This ring holds the turning sleeve that grips a ham's shank, and itself pitches in a fork to follow the shank's angle.

Measured from the ring's centre:
- The sleeve's journal is 87.7 mm across and 30.2 mm long, up to a 93 mm collar. These are its sizes before 20 µm of chrome. It turns by hand, greasy or dry.
- A groove, 83 mm at its floor, runs round the middle of the journal. An M6 hand screw must reach it from the top, hold its setting, and be taken out often.
- The fork's bush flanges, 15 mm across, face each other 99.4 mm apart on the pitch axis.
- Two shoulder screws form that axis: shoulder 8 mm across and 6 mm long, then 5 mm of M6 thread. Their heads must sit 55.4 mm from the centre, and their ends must not touch the sleeve.
- The fork's floor is 57.7 mm below the centre.
- Load: 150 N from a leaning hand.
- Fat and salt; bright finish; 3,000 a year.

Chromed mild steel tube is the cheap start for a ring this size. It is turned to 100 mm outside, 88 mm inside and 30 mm long, then milled and tapped.

The bore gives the journal 0.3 mm of play. Chrome, 20 µm thick on both parts, takes 0.08 mm, and the 0.22 mm left lets the sleeve turn by hand. The ring is 0.2 mm shorter than the journal, so the collar doesn't bind.

The 6 mm wall gives the M6 hand screw a thread as long as its diameter, which suits a screw that is taken out often. Two flats, 99.4 mm apart, bear on the flanges. In each, a spot face 8.1 mm across and 0.3 mm deep seats the screw's shoulder at 49.4 mm, so the heads come to 55.4 mm. The screws end 0.4 mm short of the bore.

At 50 mm radius and 15 mm half length, the corners swing at about 52 mm and clear the fork's floor.

The part in FreeCAD (millimetres):

```python
"""Outer ring. Axis Z toward the hoof, trunnions along X, lock screw on Y."""

import FreeCAD as App
import Part
from FreeCAD import Vector

EDGE = 0.5  # chamfer on turned pieces
RING_D = 100
RING_L = 30
RING_BORE = 88
TRUNNION_D = 6
SPOT_D = 8.1
SPOT_H = 0.3
RING_FLATS = 99.4  # across the two flats that the bushes' flanges bear on
LOCK_D = 6

base = Vector(0, 0, -RING_L / 2)
ring = Part.makeCylinder(RING_D / 2, RING_L, base).cut(
    Part.makeCylinder(RING_BORE / 2, RING_L, base)
)
ring = ring.makeChamfer(EDGE, [e for e in ring.Edges if isinstance(e.Curve, Part.Circle)])
ring = ring.common(
    Part.makeBox(
        RING_FLATS, 2 * RING_D, 2 * RING_L, Vector(-RING_FLATS / 2, -RING_D, -RING_L)
    )
)
ring = ring.cut(
    Part.makeCylinder(TRUNNION_D / 2, RING_D, Vector(-RING_D / 2, 0, 0), Vector(1, 0, 0))
)
for side in (-1, 1):
    ring = ring.cut(
        Part.makeCylinder(
            SPOT_D / 2, SPOT_H, Vector(side * RING_FLATS / 2, 0, 0), Vector(-side, 0, 0)
        )
    )
ring = ring.cut(Part.makeCylinder(LOCK_D / 2, RING_D, Vector(0, 0, 0), Vector(0, 1, 0)))

result = ring
Part.show(result)
```
